The cable connections of a robot sit on a flat plate, screwed over a window in the back of its cast base. This part seals the joint.

- Plate: 248 mm wide, 244 mm high, corners R10.
- Window: 216 mm wide, 210 mm high, corners R20. It is centred sideways, with its lower edge 16 mm above the plate's.
- Base: its upright edges are rounded R8. The flat between them reaches ±125 mm from the centre line at the plate's lower edge, and ±120 mm at its upper edge.
- Eight M5 screws pass through the joint. From the plate's centre line and lower edge they lie at ±72 / 8, ±116 / 44, ±116 / 198 and ±60 / 235 mm.
- The two faces may be out of flat by 0.1 mm together.
- Tight under 1 m of water; halls up to 45 °C; grease and oil may reach it.
- The plate comes off for service.
- 200 a year.

A flat ring that covers the whole overlap needs no groove in either face. It is 16 mm wide at the sides and bottom and 18 mm at the top.

The ring is of nitrile-bonded cork, which stands grease and oil at this temperature. The sheet is 1 mm thick and should be squeezed to 0.8 mm. That 0.2 mm is twice the error in flatness, so the ring still presses where the faces lie furthest apart.

Solid rubber misses that squeeze. It keeps its volume, and a strip 16 mm wide and 1 mm thick, gripped by both faces, can hardly bulge. With a shear modulus of 1 MPa, a fifth of squeeze takes about 1 × (16 / 1)² × 0.2 = 51 MPa. Eight M5 screws at about 5 kN each press on 15 200 mm² with only 2.6 MPa. That would squeeze a rubber ring by some 0.01 mm, less than the 0.1 mm error, so it could leak. Cork gives way within itself and needn't bulge. The grade is one that gives way by 20 to 30% at 2.8 MPa, so the screws' 2.6 MPa squeezes it by about 0.19 to 0.28 mm. Cork takes a set, so a new ring goes in whenever the plate has been off. 

The screws pass through 5.5 mm holes in the middle of the ring, which leaves at least 5 mm of sheet on either side. Along the upper three quarters of each side, the ring's outer edge hangs over the base's rounded edges, and outside the upper side screws only about 2 mm lies on the flat. The 5 mm between screws and window is backed all round, and makes the seal. The screws then hold the gasket in place during assembly.

A mould for 200 pieces a year would never pay, so the ring is cut from sheet by laser.

The part in CadQuery (millimetres):

```python
"""Connector gasket, drawn at its free thickness where it lies on the base.

x points from the plate into the base, y across it and z up. The plate's centre line is at y = 0 and its lower edge at z = 36.
Material: nitrile-bonded cork sheet that gives way by 20 to 30% at 2.8 MPa. Solid rubber is too stiff for the screws.
"""

import cadquery as cq

CLEARANCE = {3: 3.4, 4: 4.5, 5: 5.5, 6: 6.6, 8: 9, 10: 11, 12: 13.5, 16: 17.5}

GASKET, GASKET_GAP = 1, 0.8  # the sheet's thickness, free and as it should be squeezed
BOX_FACE = -206
BOX_WINDOW = (-108, 108, 52, 262, 20)  # y from, to, z from, to, corner
PANEL = (-124, 124, 36, 280, 10)  # y from, to, z from, to, corner
PANEL_SCREWS = [(s * y, z) for y, z in ((72, 44), (116, 80), (116, 234), (60, 271)) for s in (1, -1)]

start = BOX_FACE - (GASKET_GAP + GASKET) / 2
sheet = cq.Workplane("YZ", origin=(start, 0, 0))


def oblong(u0, u1, v0, v1, radius):
    return (
        sheet.center((u0 + u1) / 2, (v0 + v1) / 2)
        .rect(u1 - u0, v1 - v0)
        .extrude(GASKET)
        .edges("|X")
        .fillet(radius)
    )


gasket = (
    oblong(*PANEL)
    .cut(oblong(*BOX_WINDOW))
    .cut(sheet.pushPoints(PANEL_SCREWS).circle(CLEARANCE[5] / 2).extrude(GASKET))
)

result = gasket
```
